- Pinion of a compound gear in a servo; used at two places, 60,000 a year.
- Datum: lower end face, on the axis.
- Turns on a fixed, greased pin of 1.16 mm.
- Carries a wheel 1 mm thick at its lower end, permanently fixed: brass with a 2.5 mm round bore at one place, moulded acetal at the other. The wheel must stay 0.2 mm clear of the surface below.
- Drives a 34-tooth wheel: module 0.3, 20°, shifted in by half a module, centre distance 6.3 mm, ratio 34:8. That wheel's face lies 1.6 to 3.1 mm up where the brass wheel is fixed, 3.4 to 4.4 mm up where the acetal one is.
- Where the acetal wheel is fixed, the next gear rests on the pinion's top.
- Worst case: 26 mN m through the brass wheel, at 910 rpm. The other place runs at 3,900 rpm.

26 mN m at a pitch radius of 1.2 mm is 22 N on one tooth, or about 160 MPa over the 1.5 mm face. I take 16MnCr5, turned and hobbed from bar, then case-hardened. The skin is only 0.05 mm deep, because just 0.375 mm of metal lies between tooth root and bore, and its core must stay tough.

Eight teeth run the whole length in one hobbing cut, shifted out by half a module against undercutting. Over the lowest 1.2 mm they are turned down to stubs, 2.58 mm across. In the brass wheel's 2.5 mm bore these bite 0.04 mm a side and key it; the torque presses on the brass with about 65 MPa. The last 0.2 mm of stub stands out below the wheel as the thrust face.

The 1.2 mm bore leaves 0.04 mm of play on the pin. A tighter fit would cut free play but risks binding after hardening.

The model, in CadQuery:

```python
"""Small pinion."""

from math import acos, cos, degrees, radians, sin, tan
import cadquery as cq

MODULE = 0.3
PRESSURE_ANGLE, BACKLASH = 20, 0.02  # off the pinions and the acetal wheel; the metal wheels have full teeth
SMALL_TEETH = 8
SMALL_SHIFT = 0.5
SMALL_TIP = 3.2  # turned a little short, so that the teeth keep a land
GEAR_BORE = 1.2
BITE = 0.08  # of the tooth stubs into their wheel, on the diameter
WHEEL_T = 1
SMALL_PINION_L = 4.6
SMALL_SEAT = 2.5
STUB_PROUD = 0.2  # the stubs stand out under the wheel as a thrust face
PINION_CHAMFER, STUB_FILLET, WHEEL_CHAMFER = 0.1, 0.2, 0.15


def polar(r, angle):
    return r * cos(radians(angle)), r * sin(radians(angle))


def gear_outline(teeth, shift, outside, backlash=0):
    """Involute spur teeth, one of them on +x."""
    pitch, tip = MODULE * teeth / 2, outside / 2
    root, base = pitch - MODULE * (1.25 - shift), pitch * cos(radians(PRESSURE_ANGLE))
    thickness = MODULE * (radians(90) + 2 * shift * tan(radians(PRESSURE_ANGLE))) - backlash

    def involute(r):
        return tan(acos(base / r)) - acos(base / r)

    def half(r):
        return degrees(thickness / (2 * pitch) + involute(pitch) - involute(r))

    start, step = max(root, base), 360 / teeth
    middle = (start + tip) / 2
    outline = cq.Workplane("XY").moveTo(*polar(root, -half(start)))
    for k in range(teeth):
        a = k * step
        if root < base:
            outline = outline.lineTo(*polar(base, a - half(base)))
        outline = (
            outline.threePointArc(polar(middle, a - half(middle)), polar(tip, a - half(tip)))
            .threePointArc(polar(tip, a), polar(tip, a + half(tip)))
            .threePointArc(polar(middle, a + half(middle)), polar(start, a + half(start)))
        )
        if root < base:
            outline = outline.lineTo(*polar(root, a + half(base)))
        outline = outline.threePointArc(polar(root, a + step / 2), polar(root, a + step - half(start)))
    return outline.close()


def tooth_lead_in(outside, z, way):
    """The ring that chamfers the teeth's ends at z; way is 1 at their lower end and -1 at their upper."""
    tip = outside / 2
    return (
        cq.Workplane("XZ")
        .polyline([(tip - WHEEL_CHAMFER, z), (tip + WHEEL_CHAMFER, z), (tip + WHEEL_CHAMFER, z + 2 * way * WHEEL_CHAMFER)])
        .close()
        .revolve(360, (0, 0), (0, 1))
    )


def plain_pinion(teeth, shift, outside, length, bore):
    """Teeth along the whole length, with a lead-in for the shaft below and for the mating wheel above."""
    return (
        gear_outline(teeth, shift, outside, backlash=BACKLASH)
        .extrude(length)
        .cut(tooth_lead_in(outside, length, -1))
        .faces("<Z")
        .workplane(origin=(0, 0, 0))
        .cskHole(bore, bore + 2 * WHEEL_CHAMFER, 90)
    )


stub, stub_l = (SMALL_SEAT + BITE) / 2, WHEEL_T + STUB_PROUD
step = (
    cq.Workplane("XZ")
    .moveTo(stub - PINION_CHAMFER, 0)
    .lineTo(SMALL_TIP, 0)
    .lineTo(SMALL_TIP, stub_l)
    .lineTo(stub + STUB_FILLET, stub_l)
    .tangentArcPoint((stub, stub_l - STUB_FILLET), relative=False)
    .lineTo(stub, PINION_CHAMFER)
    .close()
    .revolve(360, (0, 0), (0, 1))
)

result = plain_pinion(SMALL_TEETH, SMALL_SHIFT, SMALL_TIP, SMALL_PINION_L, GEAR_BORE).cut(step)
```
